- One of four feet under a benchtop laboratory machine of 10.4 kg, loaded and ready for use.
- It holds the underside of the 2 mm base plate 15 mm above the bench, so that air can enter and spills can leave through the floor.
- The base has a captive M4 nut on its upper side at each foot. The foot is fixed from below.
- The base's front edge lies 12.7 mm ahead of the front nuts' axes. The foot must not show past it.
- Worst load: 30 N pressed down on the open drawer shifts nearly the whole weight to the front pair, at most (10.4 x 9.81 + 30) / 2 = 66 N a foot.
- It must not slide or scratch the bench, and no metal may touch it.
- Bench tops are wet at times and wiped with alcohol.
- 6,000 a year.

The foot has to grip the bench, carry 66 N and keep its own fixing off the surface. Moulded nitrile rubber does this in one piece, and 6,000 a year pay for a simple tool.

- **Outside:** a cone 15 mm high, 24 mm across at the base and 20 mm at the bench. The radius of 12 mm stays 0.7 mm inside the base's front edge, and the taper frees the foot from the mould.
- **Bore:** 10 mm deep from below, 12 mm wide at the mouth and 11 mm at its end. An M4 pan head on a 9 mm washer is 3.9 mm high, so it stays 6.1 mm above the bench.
- **Web:** 5 mm of rubber with a 4.5 mm hole lies between washer and base.
- **Contact:** the lower edge is rounded to 1.5 mm. That leaves a flat ring of about 17.4 by 12 mm, or 125 mm². The pressure is 66 / 125 = 0.5 N/mm², which is low for rubber.

The part in FreeCAD (millimetres):

```python
"""Foot."""

import FreeCAD as App
import Part
from FreeCAD import Vector

CLEARANCE = {2: 2.4, 2.9: 3.4, 3: 3.4, 4: 4.5}
FLOOR_Z = 15
FOOT_D = 24
FOOT_TIP_D = 20
FOOT_BORE = 11
FOOT_WEB = 5
EDGE_R = 1.5

foot = Part.makeCone(FOOT_TIP_D / 2, FOOT_D / 2, FLOOR_Z)
foot = foot.makeFillet(EDGE_R, [e for e in foot.Edges if abs(e.CenterOfMass.z) < 0.01])
foot = foot.cut(Part.makeCone(FOOT_BORE / 2 + 0.5, FOOT_BORE / 2, FLOOR_Z - FOOT_WEB))
foot = foot.cut(Part.makeCylinder(CLEARANCE[4] / 2, FLOOR_Z + 2, Vector(0, 0, -1)))

result = foot
Part.show(result)
```
